A tank collects paint that drains from a spray booth, and a pump returns it. This side wall closes the tank and carries the float switch that runs the pump. Sizes are from the front wall and the floor of the hall.

- The tank's bent bottom, to which this wall is welded, is level at 8 mm height for 440 mm, rises to 260 mm height at 700 mm, then goes straight up to the rim at 370 mm.
- The pump's axis is 190 mm from the front. Its wet end, 128 mm across, must stay covered up to 103 mm height.
- Switch: horizontal, with a 36 mm float body that reaches 190 mm into the tank, and a 120 mm flange with four M6 screws on a 92 mm circle. It starts the pump 50 mm above its axis and stops it 50 mm below.
- The pump must start at least 50 mm under the rim.
- Explosive vapour: the switch's case must be earthed through the wall.
- Twelve a year.

The switch's height settles this wall. I put its axis at 260 mm. The pump then starts at 310 mm, 60 mm under the rim, and stops at 210 mm, with its wet end still covered by more than 100 mm.

Lengthwise the axis is 340 mm from the front. The float body then passes the pump's wet end by 68 mm, and it hangs over the level part of the bottom, where it has the most depth below it.

The wall is flat 2 mm stainless 304, laser-cut to the profile of the bottom. A 40 mm hole lets the 36 mm float body through, and four 6.6 mm holes take the flange's screws, turned 45 degrees from the level.

It is welded to the bottom and painted with the tank. The seats of the screws' nuts are masked, 14 mm across, because paint there would insulate the switch's case from the wall.

The four screw holes lie at 227 and 293 mm height, under paint that rises to 310 mm. With plain nuts inside the tank it would seep out along the screws, past the flange's gasket. So the screws get closed M6 cap nuts, each on a bonded seal: a metal ring, which still earths the case, with a lip of rubber that withstands the paint. The screws are M6 x 20. Through the 10 mm flange and this wall they reach 8 mm into the tank, and the seal takes 1 mm of that. The other 7 mm fit a cap nut, which is about 8 mm deep, so the screws don't bottom before the seals are tight.

The part in build123d (millimetres):

```python
"""Sump switch side."""

from functools import cache
from math import cos, radians, sin
from build123d import *

SHEET = 2
SUMP_L = 700
SUMP_H = 370
SUMP_FLOOR_L = 440
SUMP_SHALLOW = 110
END = Plane.YZ
CUT = Mode.SUBTRACT
STAINLESS = "stainless steel 304"
GREY = "#8f9093 paint"
pieces = {}


def listed(entry, name=None):
    """Enters a piece in the parts list, under the name of its function."""

    def enter(make):
        title = name or make.__name__.removeprefix("make_").replace("_", " ").capitalize()
        pieces[title] = entry if "bought" in entry else {"folder": make.__name__.removeprefix("make_"), **entry}
        make = cache(make)
        make.title = title
        return make

    return enter


def made(material, finish, **more):
    return listed({"material": material, "finish": finish, **more})


def aim(point, way, across=None):
    """A place whose Z points along way."""
    return Plane(point, x_dir=across, z_dir=way).location


def polar(radius, angle):
    return radius * cos(radians(angle)), radius * sin(radians(angle))


def ring(diameter, count, first=0):
    return [polar(diameter / 2, first + 360 * k / count) for k in range(count)]


def boss(d, start, way, length, mode=Mode.ADD):
    with Locations(aim(start, way)):
        Cylinder(d / 2, length, align=(Align.CENTER, Align.CENTER, Align.MIN), mode=mode)


def drill(d, start, way, depth=None):
    """A hole from start, or right through the piece."""
    if depth is None:
        start, depth = Vector(start) - Vector(way) * 500, 1000
    boss(d, start, way, depth, CUT)


def contour(points):
    """The face within (u, v) or (u, v, corner radius) points; a number gives a disc of that diameter."""
    with BuildSketch() as sketch:
        if isinstance(points, (int, float)):
            Circle(points / 2)
        else:
            plain = [tuple(p[:2]) for p in points]
            area = sum(a[0] * b[1] - a[1] * b[0] for a, b in zip(plain, plain[1:] + plain[:1]))
            Polygon(*(plain if area > 0 else plain[::-1]), align=None)
            for p in points:
                if len(p) > 2 and p[2]:
                    fillet(sketch.vertices().sort_by_distance((p[0], p[1], 0))[0], p[2])
    return sketch.sketch


def profile(plane, outline, holes=(), slots=(), windows=()):
    """A sketch with holes (d, u, v), slots along u (width, u0, u1, v) and windows."""
    with BuildSketch(plane) as sketch:
        add(contour(outline))
        for d, u, v in holes:
            with Locations((u, v)):
                Circle(d / 2, mode=CUT)
        for width, u0, u1, v in slots:
            with Locations(((u0 + u1) / 2, v)):
                SlotCenterToCenter(u1 - u0, width, mode=CUT)
        for window in windows:
            add(contour(window), mode=CUT)
    return sketch.sketch


def plate(plane, t, outline, holes=(), slots=(), windows=(), drilled=()):
    """A flat piece, half its thickness to each side of the plane."""
    with BuildPart() as part:
        extrude(profile(plane, outline, holes, slots, windows), t / 2, both=True)
        for hole in drilled:
            drill(*hole)
    return part.part


SUMP_Z = 8
LEVEL_Y = 340
LEVEL_Z = 260
LEVEL_PCD = 92


def sump_outline():
    return [(0, SUMP_Z), (SUMP_FLOOR_L, SUMP_Z), (SUMP_L, SUMP_H - SUMP_SHALLOW), (SUMP_L, SUMP_H), (0, SUMP_H)]


@made(STAINLESS, GREY)
def make_sump_switch_side():
    """Its inner face looks toward +X. There the paint is masked 14 across round each 6.6 hole, where a cap nut's seal earths the switch"""
    return plate(END, SHEET, sump_outline(), [(40, LEVEL_Y, LEVEL_Z), *[(6.6, LEVEL_Y + u, LEVEL_Z + v) for u, v in ring(LEVEL_PCD, 4, 45)]])


result = make_sump_switch_side()
```
